In a spring-thrown switch, a disc turns on a shaft through the box's right wall. This part halts the disc at "off" and stiffens the wall round the shaft. One per switch, 20,000 a year.

Datum: the shaft's axis and the wall's inner face. Angles rise from straight forward.
- The wall is 1.5 mm steel. A 10 mm tube passes through wall and part, gripping 4 mm in all, with a 13 mm rim rolled over on the inside.
- The disc's plate lies 4.25 to 7.25 mm off the wall. Its stopping finger is 9 mm wide, reaches 24 mm out, and must halt with its centreline at 82.6°, arriving from larger angles.
- The blow is estimated at up to 950 N, 10,000 times.
- Keep open the wall's slot, 14 to 19 mm from the axis, from 108° through 180° to 280°.
- A crank arm sweeps past 14 mm off the wall.

One stamping, with a small rib welded on, can do both jobs. The tube's grip leaves 2.5 mm beside the wall, so that is the thickness, in S355. A 10 mm radius round the 10.1 mm hole backs the rolled rim. From there the plate runs 31.5 mm out along the 54° line, away from the wall's slot, with room for spot welds.

The stop is a tab bent up from the plate's edge, 12 mm long and starting 19.5 mm from the axis. Its outer face stands 5.5 mm from the 54° line, which puts the finger at 82.6°. It is 9 mm high: past the disc's far face at 7.25, and short of the crank at 14.

The finger halts at 28.6° to the tab's face, so it strikes only the corner nearest the axis. At 950 N, 4.5 mm above the plate's mid-plane, the load spreads to about 4.5 mm of the tab's root, which alone would see 950 x 4.5 / (4.5 x 2.5² / 6) = 912 MPa. S355 yields at 355, so a plain tab is too weak by a factor of 2.6. A rib of 2.5 mm S355 is therefore welded behind that corner, square to the tab and flush with its near end, as high as the tab and 10 mm long on the plate. The rib's root then sees 950 x 4.5 / (2.5 x 10² / 6) = 103 MPa; an endurance test must confirm it. The rib leaves 9.5 mm of plate on either side for a spot weld, made with a slim electrode.

The part in CadQuery (millimetres):

```python
"""Crank stop. Doubles the wall at the tube; x runs from the shaft's axis along the 54° line, y towards larger angles, z from the wall's inner face into the box. Its tab, backed by a welded rib, stops the disc's finger when off."""

import cadquery as cq

TUBE_D = 10
DISC_R = 10
CRANK_STOP_T, CRANK_STOP_AT, CRANK_STOP_W, CRANK_STOP_OUT = 2.5, 19.5, 12, 9
RIB_L = 10  # on the plate, from where the tab's bend begins
CRANK_D = 6
RIVET_PLAY = 0.05


def flange(t, width, flat, bend_r, rise):
    """A bent strip of that width, from the origin along +y, then up. bend_r: the bend's inside radius."""
    return (
        cq.Workplane("YZ")
        .lineTo(flat, 0)
        .tangentArcPoint((bend_r + t, bend_r + t))
        .line(0, rise)
        .line(-t, 0)
        .line(0, -rise)
        .tangentArcPoint((-bend_r, -bend_r))
        .lineTo(0, t)
        .close()
        .extrude(width / 2, both=True)
    )


end = CRANK_STOP_AT + CRANK_STOP_W
arm = (
    cq.Workplane("XY")
    .box(end, DISC_R, CRANK_STOP_T, centered=False)
    .translate((0, -CRANK_STOP_T - DISC_R, 0))
    .edges("|Z and <Y")
    .fillet(2)
)
bore = cq.Workplane("XY").circle(TUBE_D / 2 + RIVET_PLAY).extrude(CRANK_STOP_T)
tab = flange(
    CRANK_STOP_T, CRANK_STOP_W, CRANK_D / 2, CRANK_STOP_T, CRANK_STOP_OUT - 2 * CRANK_STOP_T
).translate((end - CRANK_STOP_W / 2, -CRANK_STOP_T, 0))

# The rib behind the corner that the finger strikes; it is drawn into the middle of plate and tab, so that they join
middle, bend = CRANK_STOP_T / 2, CRANK_D / 2 - CRANK_STOP_T
rib = (
    cq.Workplane("YZ")
    .polyline([
        (bend - RIB_L, middle),
        (bend, middle),
        (CRANK_D / 2 + middle, 2 * CRANK_STOP_T),
        (CRANK_D / 2 + middle, CRANK_STOP_OUT),
        (bend - RIB_L, CRANK_STOP_OUT),
    ])
    .close()
    .extrude(CRANK_STOP_T)
    .translate((CRANK_STOP_AT, 0, 0))
)

result = (
    cq.Workplane("XY")
    .circle(DISC_R)
    .extrude(CRANK_STOP_T)
    .union(arm)
    .cut(bore)
    .union(tab)
    .union(rib)
)
```
